- Middle shell of a robot joint actuator. It closes the motor between a front and a rear cap and carries the rear cap with the electronics. The joint's torque bypasses it; it sees knocks and screw pull.
- Datum: rear face. Angles count from the plug side, counterclockwise seen from the front.
- The cap faces are 35 mm apart. Both caps have a Ø106 rim, to be met flush, and a Ø96.46 spigot 1.5 mm long.
- M2.5 cap screws on Ø101, every 45°: eight in front, reaching 4.5 mm in; seven behind, none at 0°, reaching 5 mm in.
- A Ø95 rotor spins inside, from 2.5 to 24 mm.
- A lead guide 12 mm wide stands at 202.5° over the full length, its back 50.8 mm from the axis, with both back corners bevelled by 1.2 mm. The shell slides over it.
- Mass counts. Dry, dusty rooms.
- 1,500 a year.

The shell carries little, so it should be thin wherever no screw needs metal. I turn it from 6061-T6, mill the slot, drill and tap the ends, and anodise it black.

Both ends keep an 8 mm collar with a Ø96.5 bore. It centres the cap spigots with 0.04 mm of play and clears the rotor by 0.75 mm a side. An M2.5 thread on Ø101 leaves 1 mm of metal inside it. The threads are 5.8 mm deep, and the drill's point ends at about 7.1 mm, still within the collar.

Between the collars the bore opens to Ø102.8. The wall there is 1.6 mm, and about 50 g is gone. Six round grooves 0.35 mm deep run round the outside of this stretch and leave 1.25 mm.

The lead guide gets a slot 13 mm wide through both collars, which reaches 51 mm from the axis: 0.5 mm free on each side, 0.2 mm behind and 0.14 mm at the bevelled corners, enough to slide over it.

CAD program (CadQuery, mm):

```python
"""Barrel."""

from math import radians, tan
import cadquery as cq

seam = 0.15
lead_in = 0.3
pitch_of = {2: 0.4, 2.5: 0.45, 3: 0.5, 4: 0.7, 5: 0.8}  # ISO 261 coarse threads
drill_point = 140
corner_r = 2.5
outer_d, barrel_l = 106, 35
groove_count, groove_r, groove_pitch, groove_first, groove_depth = 6, 1, 2.4, 10.3, 0.35
barrel_bore, relief_d, collar_l = 96.5, 102.8, 8
rim_screw, rim_circle, rim_count = 2.5, 101, 8
rim_thread, rim_drill = 5.8, 6.7
front_angles = [k * 360 / rim_count for k in range(rim_count)]
rear_angles = front_angles[1:]  # no screw at 0°, the plug side
lead_angle = 202.5
lead_way_end = 51
lead_way_w = 13
lead_way_corner = 2.2


def tapped(d, thread, drill):
    """Cutter for a tapped hole that enters at the origin and runs down along -Z."""
    drill_r = (d - pitch_of[d]) / 2
    tip = drill_r / tan(radians(drill_point / 2))
    return (
        cq.Workplane("XZ")
        .polyline([(0, 0), (d / 2, 0), (d / 2, -thread), (drill_r, -thread), (drill_r, -drill), (0, -drill - tip)])
        .close()
        .revolve(360, (0, 0, 0), (0, 1, 0))
    )


def slot(start, end, width, height, angle, radius):
    """A rounded rectangle on the radial line at an angle, from one radius to another."""
    return (
        cq.Workplane("XY")
        .box(end - start, width, height, centered=(True, True, False))
        .edges("|Z")
        .fillet(radius)
        .translate(((start + end) / 2, 0, 0))
        .rotate((0, 0, 0), (0, 0, 1), angle)
    )


groove_places = [groove_first + k * groove_pitch for k in range(groove_count)]

barrel = (
    cq.Workplane("XY")
    .circle(outer_d / 2)
    .circle(barrel_bore / 2)
    .extrude(barrel_l)
    .edges(cq.selectors.RadiusNthSelector(0))
    .chamfer(lead_in)
    .edges(cq.selectors.RadiusNthSelector(-1))
    .chamfer(seam)
)

grooves = (
    cq.Workplane("XZ")
    .pushPoints([(outer_d / 2 - groove_depth + groove_r, z) for z in groove_places])
    .circle(groove_r)
    .revolve(360, (0, 0, 0), (0, 1, 0))
)
barrel = barrel.cut(grooves)

# thin between the threaded collars
relief = cq.Workplane("XY", origin=(0, 0, collar_l)).circle(relief_d / 2).extrude(barrel_l - 2 * collar_l)
barrel = barrel.cut(relief)

rim_hole = tapped(rim_screw, rim_thread, rim_drill)
front_hole = rim_hole.translate((rim_circle / 2, 0, barrel_l))
rear_hole = rim_hole.rotate((0, 0, 0), (1, 0, 0), 180).translate((rim_circle / 2, 0, 0))
for angle in front_angles:
    barrel = barrel.cut(front_hole.rotate((0, 0, 0), (0, 0, 1), angle))
for angle in rear_angles:
    barrel = barrel.cut(rear_hole.rotate((0, 0, 0), (0, 0, 1), angle))

# it slides over the lead duct
barrel = barrel.cut(
    slot(barrel_bore / 2 - 2 * corner_r, lead_way_end, lead_way_w, barrel_l, lead_angle, lead_way_corner)
)

result = barrel
```
